We need an insert that routes oil inside a distributor barrel. Heights are from a step in the barrel: below it the bore is 8 H7, above it 9 mm.
- At +5.5 the flat end of an adapter closes the space.
- At −5.5 a 4 mm supply gallery crosses the axis and must run on to the next barrel.
- At −11 a piston, with a 4 mm crown and 26 N behind it, must come to rest on the insert.
- A rubber valve, 5.5 mm long, sits on a floor with a central feed from the gallery. It must lift 1 mm before it meets the adapter. Its lip seals in a 5 mm bore and reaches 4.7 mm above the floor when lifted.

Oil that passes the lip must reach the piston's top, outside the crown, and return the same way: 0.3 cm³ in about a second. Supply and piston side must otherwise stay apart at up to 28 bar. We make 60,000 a year with stock cutters.

The hard part is the way back down past the supply. A groove milled along the outside, 2 mm wide and 0.7 deep in the bore, does it without a long fine drilling. A half-round notch in the rim leads into it.

The piece is turned and reamed from brass. The 5 mm pocket has its floor 1 mm below the step, which gives the valve its 1 mm of lift. A 1.6 mm hole feeds it from the 4 mm cross hole. Between pocket and groove 0.8 mm of brass remains.

The outside is 8.019 to 8.034 mm, a press fit in 8 H7. Below the cross hole 3 mm of that fit keeps supply from dose, with a slimmer tip to start the press. An 8.7 mm head stops on the step. The top ends 0.2 mm short of the adapter, which tightens on its own flange yet keeps the sleeve from creeping out. The lower end is flat and solid at its centre for the piston's crown.

The model, in CadQuery:

```python
"""Valve sleeve. At its height in the distributor: the step in the barrel, the brief's zero, is at z = 48.5.
The gallery runs through it and feeds the valve's pocket; the transfer groove
leads from a notch above the valve down to the piston, which its lower end stops."""

from math import radians, tan
import cadquery as cq

TOP = 65
SUPPLY_Z = 43
SLOPE = tan(radians(30))
GALLERY_D = 4
CHAMBER_Z = 48.5
LIFT = 1
VALVE_L = 5.5
ADAPTER_SHANK_L = 11
SEAT_Z = TOP - ADAPTER_SHANK_L
SLEEVE_D, SLEEVE_HEAD_D, SLEEVE_TIP_D, SLEEVE_LEAD = 8.025, 8.7, 7.7, 0.5
ROOF_Z, SLEEVE_TOP = 37.5, SEAT_Z - 0.2
POCKET_D, POCKET_Z, FEED_D = 5, SEAT_Z - LIFT - VALVE_L, 1.6
TRANSFER_W, TRANSFER_R = 2, 3.3


def turned(outline):
    """A solid about Z from (diameter, z) corners."""
    points = [(0, outline[0][1]), *[(d / 2, z) for d, z in outline], (0, outline[-1][1])]
    return cq.Workplane("YZ").polyline(points).close().revolve(360, (0, 0, 0), (0, 1, 0))


def mouth(d, z, depth):
    """Corners of the 60 degree lead-in of a hole that opens upward at z."""
    return [(d + 2 * depth * SLOPE, z), (d, z - depth)]


outside = turned([(SLEEVE_TIP_D, ROOF_Z), (SLEEVE_D, ROOF_Z + SLEEVE_LEAD), (SLEEVE_D, CHAMBER_Z),
                  (SLEEVE_HEAD_D, CHAMBER_Z), (SLEEVE_HEAD_D, SLEEVE_TOP)])
pocket = turned([*mouth(POCKET_D, SLEEVE_TOP, SLEEVE_LEAD), (POCKET_D, POCKET_Z), (FEED_D, POCKET_Z), (FEED_D, SUPPLY_Z)])
gallery = cq.Workplane("YZ", origin=(0, 0, SUPPLY_Z)).circle(GALLERY_D / 2).extrude(SLEEVE_D, both=True)
groove = (
    cq.Workplane("XY", origin=(0, -TRANSFER_R - TRANSFER_W / 2, ROOF_Z))
    .rect(TRANSFER_W, TRANSFER_W)
    .extrude(SLEEVE_TOP - ROOF_Z)
)
notch = cq.Workplane("XZ", origin=(0, 0, SLEEVE_TOP)).circle(TRANSFER_W / 2).extrude(TRANSFER_R)

result = outside.cut(pocket).cut(gallery).cut(groove).cut(notch)
```
